Design the cap for the middle of the mower's rear wheels. It hides the hub, holds down a loose trim ring, and carries two red reflectors, each 15 x 5 x 1.5 mm. All sizes are from the wheel's axis and from the flat outer face of its rim disc.

The disc has two holes for 2.9 mm screws from behind, opposite each other at radius 24. The trim ring reaches from radius 52 to 86 and is 7 mm high from the disc's face. The disc ends at radius 53; from there the ring spans the hollow rim to the rim's outer edge, at radius 83.5. Where your part crosses it, it can be cut down to a floor 2 mm thick, to your outline. The mower's widest point is 24 mm out from the disc; stay inside that. It is on a side guard that ends 49 mm above the ground; the wheel's axis is 99 mm up.

The cap carries no drive load, but it gets stones, kerbs, sun and the hose. We need 60,000 a year.

To hold the ring, the cap has to reach over it at several places, so it is a cross. One bar reaches 72 mm from the axis, the other 69 mm, and all four ends are to press on the ring's 2 mm floor from radius 52 outwards. Two screws then hold both pieces.

The screws enter two bosses that stand 1.7 mm deeper than the cap's edge. At 2 mm they would meet the disc just as the ends touch the ring's floor, so nothing would press on the ring and it could rattle. The 0.3 mm left under the bosses lets the screws pull the ends down onto the floor. The arms widen towards the middle to cover the hub, and the top is arched to almost 15 mm above the disc, well inside the 24 mm limit, so a kerb 50 mm high or more meets the mower's side first. A lower one passes under the side and can scrape the ring and the cap's ends, and from 37 mm up also the reflectors, which stand 0.5 mm out of the cap.

ASA keeps its colour in the sun without paint. The cap is a shell, moulded in one piece, with a 2.2 mm wall that thins to 1.8 mm in the longer bar's bevels near the middle. All its sides lean outwards, so it needs no side cores.

Pockets for the reflectors lie on the longer bar, 55 mm from the axis, sunk 1 mm into its slope, which leaves 1.2 mm of wall behind them; with the reflector glued in front, a stone meets 2.7 mm. The middle has a round recess, 30 mm across. In the plain shell it would leave only 1.0 mm of wall at its centre, too little against stones. So the cap's inside comes down there to a flat 11.3 mm above the disc, 34 mm across, which keeps the full 2.2 mm.

CAD program (build123d, mm):

```python
"""Rear cap. z runs outward from the middle of the tyre's tread; the disc's outer face is at z = 22."""

from functools import cache
from math import atan2, copysign, cos, degrees, radians, sin, tan
from build123d import *

UP = (0, 0, 1)
AFT = (1, 0, 0)
RIGHT = (0, 1, 0)
CUT, KEEP = Mode.SUBTRACT, Mode.INTERSECT
FRONT_R, REAR_R = 79, 99  # over the lugs
BIG, SMALL = 3.9, 2.9  # thread-forming screws
PILOT = {BIG: 3.1, SMALL: 2.3}
BOSS = {BIG: 7.8, SMALL: 6}
FRONT_WHEEL = dict(r=FRONT_R, tread=75.5, half=22, lugs=12, lug=8, ring=70.5, face=23, dish=16, crown=27.5)
REAR_WHEEL = dict(r=REAR_R, tread=92.5, half=26, lugs=15, lug=8.5, ring=86, face=29, dish=22, crown=36.5)
CAP_BAR, CAP_CROSS = (0.73, 0.145, 0.23), (0.7, 0.15, 0.24)  # reach, half width at the tip and at the hub
CAP_SCREW_R = 24
CAP_PULL = 0.3  # left between the bosses and the disc, so that the screws press the cap's ends onto the ring
CAP_BADGE = 0.15
REFLECTOR_AT = 0.555
REFLECTOR = (15, 5, 1.5)


def slope(angle):
    return tan(radians(angle))


def both(half):
    """The whole outline from its right half, where v runs across."""
    return [*half, *((u, -v, *r) for u, v, *r in reversed(half) if v)]


def oblong(u0, u1, v0, v1, r=0):
    return [(u0, v0, r), (u1, v0, r), (u1, v1, r), (u0, v1, r)]


def circle_of(radius, count, z=0, start=0):
    return [(radius * cos(a), radius * sin(a), z) for a in (radians(start + 360 * k / count) for k in range(count))]


def outline(corners, at=0, inset=0, along="z"):
    """A sketch with rounded corners, square to an axis; inset draws its edges in."""
    spot = lambda p: {"z": (p.X, p.Y, at), "x": (at, p.X, p.Y), "y": (p.X, at, p.Y)}[along]
    points = [Vector(u, v) for u, v, _ in corners]
    hand = copysign(1, sum(a.cross(b).Z for a, b in zip(points, points[1:] + points[:1])))
    bends = []
    for k, p in enumerate(points):
        a, b = (p - points[k - 1]).normalized(), (points[(k + 1) % len(points)] - p).normalized()
        turn = atan2(a.cross(b).Z, a.dot(b))
        p += Vector(-a.Y - b.Y, a.X + b.X) * (hand * inset / (1 + a.dot(b)))
        r = corners[k][2] and max(corners[k][2] - inset * copysign(1, turn * hand), 0.4)
        reach = r * tan(abs(turn) / 2)
        bends.append([p - a * reach, p + (b - a).normalized() * (r / cos(turn / 2) - r), p + b * reach] if r else [p])
    edges = []
    for bend, following in zip(bends, bends[1:] + bends[:1]):
        if len(bend) == 3:
            edges.append(Edge.make_three_point_arc(*map(spot, bend)))
        edges.append(Edge.make_line(spot(bend[-1]), spot(following[0])))
    return Face(Wire(edges))


def drafted(wide, narrow, inset=0, angle=1):
    """Two levels with draft between them."""
    return [(wide, inset), (narrow, inset + abs(narrow - wide) * slope(angle))]


def taper(corners, levels, along="z", mode=Mode.ADD):
    """One outline lofted through levels."""
    loft([outline(corners, at, inset, along) for at, inset in levels], ruled=True, mode=mode)


def prism(corners, start, end, along="z", inset=0, mode=Mode.ADD):
    way = {"z": UP, "x": AFT, "y": RIGHT}[along]
    extrude(outline(corners, start, inset, along), end - start, dir=way, mode=mode)


def section(profile):
    """The half section (r, z) of a round piece."""
    return Face(Wire.make_polygon([(r, 0, z) for r, z in profile]))


def set_round(profile, places, way, within=None, outside=None, mode=Mode.ADD):
    """A round feature at each place, its axis along way, trimmed to a body if one is given."""
    feature = Solid.revolve(section(profile), 360, Axis.Z)
    copies = [Plane(place, z_dir=way).location * feature for place in places]
    copies = [copy & within if within else copy - outside if outside else copy for copy in copies]
    add([solid for copy in copies for solid in copy.solids()], mode=mode)


def pegs(places, steps, way=UP, mode=Mode.ADD, **trim):
    """Posts or holes; steps are (distance along way, diameter)."""
    set_round([(0, steps[0][0]), *((d / 2, s) for s, d in steps), (0, steps[-1][0])], places, way, mode=mode, **trim)


def bosses(mouths, length, way=UP, screw=BIG, bore=None, **trim):
    """Hollow bosses, each from its mouth along way into the wall that carries it."""
    inner, outer = (bore / 2, bore / 2 + 2) if bore else (PILOT[screw] / 2, BOSS[screw] / 2)
    lean = length * slope(1 if bore else 0.6)
    set_round([(inner, 0), (outer, 0), (outer + lean, length), (inner - (0 if bore else lean), length)], mouths, way, **trim)


def wheel_of(end):
    return FRONT_WHEEL if end == "front" else REAR_WHEEL


def cap_arm(w, sizes, turned_round=False):
    reach, tip, hub = (w["r"] * share for share in sizes)
    corners = both([(-reach, tip, 3), (0, hub + 1.5, 60), (reach, tip, 3)])
    return [(v, u, r) for u, v, r in corners] if turned_round else corners


@cache
def cap_body(end, inset=0):
    w = wheel_of(end)
    base, reach = w["dish"] + 2 - inset, w["r"] * CAP_BAR[0]
    with BuildPart() as body:
        for sizes, crossed, top, tip in ((CAP_CROSS, True, w["crown"] - 3.5, w["face"]), (CAP_BAR, False, w["crown"], w["face"] + 1)):
            with BuildPart(mode=Mode.PRIVATE) as arm:
                arc = [(-reach - 2, base - 1, 0), (-reach - 2, tip, 0), (0, top + (top - tip) * 0.35, reach ** 2 / (top - tip) * 0.37), (reach + 2, tip, 0), (reach + 2, base - 1, 0)]
                prism([(u, v - inset * (v > base), r) for u, v, r in arc], -40, 40, "x" if crossed else "y")
                bevel = 0 if crossed else 1.1
                taper(cap_arm(w, sizes, crossed), [(base, inset), (tip - 0.5 - inset * 0.5, inset + 0.25), (top + 1, inset + 0.6 + bevel * (top + 1.5 - tip))], mode=KEEP)
            add(arm.part)
    return body.part


def reflector_seats(end):
    """Where the two reflectors lie on the cap's bar."""
    w = wheel_of(end)
    reach, x, rise = w["r"] * CAP_BAR[0] + 2, w["r"] * REFLECTOR_AT, (w["crown"] - w["face"] - 1) * 1.35
    return [Rot(0, 0, turn) * Location((x, 0, w["face"] + 1 + rise * (1 - x / reach) - 1), (0, degrees(atan2(rise, reach)), 0)) for turn in (0, 180)]


@cache
def wheel_cap(end):
    w = wheel_of(end)
    length, width, _ = REFLECTOR
    with BuildPart() as pocket:
        taper(oblong(-length / 2, length / 2, -width / 2, width / 2, 1), drafted(0, 3, -0.15, -15))
    with BuildPart() as cap:
        add(cap_body(end, 0))
        add(cap_body(end, 2.2), mode=CUT)
        bosses(circle_of(CAP_SCREW_R, 2, w["dish"] + CAP_PULL), 15, UP, SMALL, within=cap_body(end, 1.1) + Solid.make_cylinder(40, w["dish"] + 2))
        pegs([(0, 0, w["crown"] - 1 - 2.2)], [(0, 2 * w["r"] * CAP_BADGE + 4.3), (1.5, 2 * w["r"] * CAP_BADGE + 4.4)])  # keeps the full wall under the recess
        pegs([(0, 0, w["crown"] - 1)], [(0, 2 * w["r"] * CAP_BADGE), (2, 2 * w["r"] * CAP_BADGE + 0.6)], mode=CUT)
        add([seat * pocket.part for seat in reflector_seats(end)], mode=CUT)
    return cap.part


result = wheel_cap('rear')
```
